This part holds one motor of a quadcopter out from the body. With the craft's centre as datum, the motor axis is at (119, 98) mm; its 27 mm foot takes four M3 screws on a 19 mm circle, set at 45 degrees to the line of the arm, which runs at 33 degrees to the x axis, and a small screw at the motor's centre must be reachable from below. At the body, two plates clamp the part from about 115 mm inboard of the motor, two M3 screws at (10, 35.5) and (21.5, 24.5) locate it, and its mirror-image neighbour meets it at x = 0; the motor lifts with 22 N, its 34 mm bell needs protection in crashes, cost matters more than stiffness, and 4,000 are needed a year.

Low cost and a flat shape point to 6 mm phenolic laminate, routed. Between body and motor the arm is 12.5 mm wide, and at the inner end of that stretch 22 N gives 22 x 107 / 75 = 31 MPa. Stiffness is the price paid: at about 8.3 GPa that stretch alone lets the motor rise 22 x 107³ / (3 x 8300 x 225) = 4.8 mm. Carbon would cut that to 0.8 mm but costs far more.

The root widens to a head with two 3.05 mm holes, close on their M3 screws. Its end face stops 0.02 mm short of the centre line, so two arms butt and neither can slew. Every hole goes straight through, so the same piece turned over fits the opposite side.

The motor end is up to 28.4 mm wide and supports the foot around all four screws, with an 8 mm hole for the key to the centre screw. Beyond it a tapered guard with an opening reaches 26.5 mm from the axis, 9.5 mm past the bell.

The part in build123d (millimetres):

```python
"""Arm. It lies along x with its motor's axis at the origin and its underside at z = 0; the frame's coordinates start from the craft's centre."""

from build123d import *

MOTOR_X, MOTOR_Y = 119, 98
ARM_ANGLE = 33
ARM_T = 6
M3_CLEAR = 3.2
M3_CLOSE = 3.05  # the two screws of an arm locate it on the centre plate; the base plate only clamps
MID_POST = (10, 35.5)
ARM_NUT = (21.5, 24.5)
ARM_HALF_W = 6.25
ARM_TIP = [(-26, ARM_HALF_W, 20), (-15.5, 9, 8), (-11, 14.2, 4), (-5, 14.2, 5), (0, 12.3, 8), (8, 14.5, 6), (26.5, 3.4, 3)]
ARM_ROOT = [(-107, ARM_HALF_W, 4), (-113, 7.8, 8), (-118.5, 12.3, 3)]  # it widens to the clamped head
BUTT_PLAY = 0.04  # the heads of a left and a right arm butt on the centre line, so that neither can slew
ARM_HEAD = [(19.6, 18.8, 3), (13, 25, 6), (BUTT_PLAY / 2, 22, 1), (BUTT_PLAY / 2, 39, 1), (9.8, 42, 4)]  # in the frame's coordinates
ARM_WINDOW = [(12.5, -6.5, 1.6), (23, 0, 1.6), (12.5, 6.5, 1.6)]
MOTOR_PCD, SHAFT_WELL = 19, 8  # standard motor foot: four M3 on a 19 mm circle


def outline(corners):
    """A closed outline with a radius at each corner."""
    with BuildSketch() as sketch:
        Polygon(*[c[:2] for c in corners], align=None)
        for x, y, radius in corners:
            fillet(sketch.vertices().sort_by_distance((x, y, 0))[0], radius)
    face = sketch.face()
    return face if face.normal_at().Z > 0 else -face


def on_arm(x, y):
    """A place of the frame in the coordinates of the arm at +x, +y."""
    p = Vector(x - MOTOR_X, y - MOTOR_Y).rotate(Axis.Z, -ARM_ANGLE)
    return p.X, p.Y


side, head = ARM_ROOT[1::-1] + ARM_TIP, [(*on_arm(x, y), r) for x, y, r in ARM_HEAD]
with BuildPart() as arm:
    with BuildSketch():
        add(outline(side + [(x, -y, r) for x, y, r in ARM_TIP[::-1] + ARM_ROOT] + head))
        add(outline(ARM_WINDOW), mode=Mode.SUBTRACT)
        Circle(SHAFT_WELL / 2, mode=Mode.SUBTRACT)
        with PolarLocations(MOTOR_PCD / 2, 4, 45):
            Circle(M3_CLEAR / 2, mode=Mode.SUBTRACT)
        with Locations(on_arm(*MID_POST), on_arm(*ARM_NUT)):
            Circle(M3_CLOSE / 2, mode=Mode.SUBTRACT)
    extrude(amount=ARM_T)

result = arm.part
```
